Inside each driven wheel of a pool cleaner is a ring gear, and small shaft-mounted gears run in it. Some bring the motor's power in, others take it on to a brush. One part has to do both jobs.

Measured along its axis from the wheel's inner face, outboard positive:

- Ring gear: 91 internal teeth, module 2, 20°, centre distance 72 mm, from 0 to 39 mm.
- Two plain bushes of 12.4 mm bore; their outer flange faces lie at 0 and -18 mm.
- The driven hub begins at -18.3 mm. It has a hexagon socket, 10.15 mm across flats and 8.25 deep, and behind it a pilot hole for a 3.5 x 19 screw with a 6.6 mm head.
- It is fitted from the wheel's side, through the bushes.
- Peak torque 1.5 N m, both ways; 92 rpm.
- Runs in pool water with sand, never greased.
- 240,000 a year.

The centre distance fixes the count: 91 − 2 × 72/2 = 19 teeth. Acetal runs wet without grease, and at this number the part is moulded complete, teeth and shaft in one.

At 1.5 N m the tooth force is 1.5/0.019 = 79 N. With teeth 8 mm wide the root stress is about 79/(8 × 2 × 0.31) = 16 MPa. Each tooth is thinned by 0.2 mm, as its share of the backlash that lets sand through.

The journal is 12 mm across. The hexagon, 10 mm across flats, measures 11.5 mm over its corners, so it passes through the bushes. A shoulder at 0.3 mm and the hub at the other end leave the shaft 0.3 mm of play each way.

The gear is hollowed from outside to a rim of about 2.3 mm under the teeth, and the journal is bored for the screw's head. That leaves walls of about 2 to 3 mm there, which keeps sink marks out of teeth and journal.

The model, in CadQuery:

```python
"""Pinion. Runs in the front wheel's ring gear; its hexagon carries the transfer gear or a brush roller."""

import math
import cadquery as cq

HALF_WIDTH = 215
TYRE_W = 44
WHEEL_X = HALF_WIDTH - TYRE_W  # inner face of wheels and tyres
MODULE, BACKLASH = 2, 0.4  # loose enough to pass sand
PINION_TEETH = 19
GEAR_W = 8
DRAFT = 1
AXLE_D = 12
BUSH_FLANGE = 1.5
BEARING_L = 15  # the boss that carries a pinion's two bushes
END_PLAY = 0.3
HEX_AF, HEX_L = 10, 8
HUB_X = WHEEL_X - 2 * BUSH_FLANGE - BEARING_L - END_PLAY  # where the transfer gears and roller ends begin
CLEAR = {2.9: 3.2, 3.5: 3.9, 4.2: 4.6}


def tan(degrees):
    return math.tan(math.radians(degrees))


def polar(r, degrees):
    return r * math.cos(math.radians(degrees)), r * math.sin(math.radians(degrees))


def turned(profile):
    """A profile of (radius, height) revolved about the Z axis."""
    return cq.Workplane("XZ").polyline(profile).close().revolve(360, (0, 0), (0, 1))


def post(d, start, end, draft=DRAFT):
    """A round boss or core pin, d across at its start."""
    tip = d / 2 - abs(end - start) * tan(draft)
    return turned([(0, start), (d / 2, start), (tip, end), (0, end)])


def flank_angle(count, r):
    """Half the angle that an involute tooth takes at a radius, without backlash."""
    involute = lambda at: math.tan(a := math.acos(min(MODULE * count / 2 * math.cos(math.radians(20)) / at, 1))) - a
    return math.degrees(math.pi / (2 * count) + involute(MODULE * count / 2) - involute(r))


def spur(count, start):
    """Involute teeth, one on +x."""
    pitch = MODULE * count / 2
    low, high = pitch - 1.25 * MODULE, pitch + MODULE
    flank = [(r, flank_angle(count, r) - math.degrees(BACKLASH / 4 / pitch)) for r in (low, (low + high) / 2, high)]
    teeth = cq.Workplane("XY", origin=(0, 0, start))
    for k in range(count):
        a = 360 * k / count
        rise, fall = [polar(r, a - h) for r, h in flank], [polar(r, a + h) for r, h in flank[::-1]]
        teeth = teeth.lineTo(*rise[0]) if k else teeth.moveTo(*rise[0])
        teeth = teeth.threePointArc(rise[1], rise[2]).lineTo(*fall[0]).threePointArc(fall[1], fall[2])
    return teeth.close().extrude(GEAR_W)


neck, root = HUB_X - WHEEL_X, MODULE * (PINION_TEETH / 2 - 1.25)
shaft = turned([(0, neck), (AXLE_D / 2 - 0.15, neck), (AXLE_D / 2, neck + 0.5), (AXLE_D / 2, END_PLAY), (9.5, END_PLAY), (10.2, 1), (0, 1)])
hexagon = cq.Workplane("XY", origin=(0, 0, neck)).polygon(6, 2 * HEX_AF / math.sqrt(3)).extrude(-HEX_L, taper=0.6)

result = (
    spur(PINION_TEETH, 1)
    .union(shaft)
    .union(hexagon)
    .cut(post(2 * root - 4.6, GEAR_W + 1, 3.2, draft=2))
    .cut(post(8.2, 4, neck + 1.8, draft=0.8))
    .cut(post(CLEAR[3.5] + 0.2, neck + 2, neck - HEX_L - 1, draft=0.6))
)
```
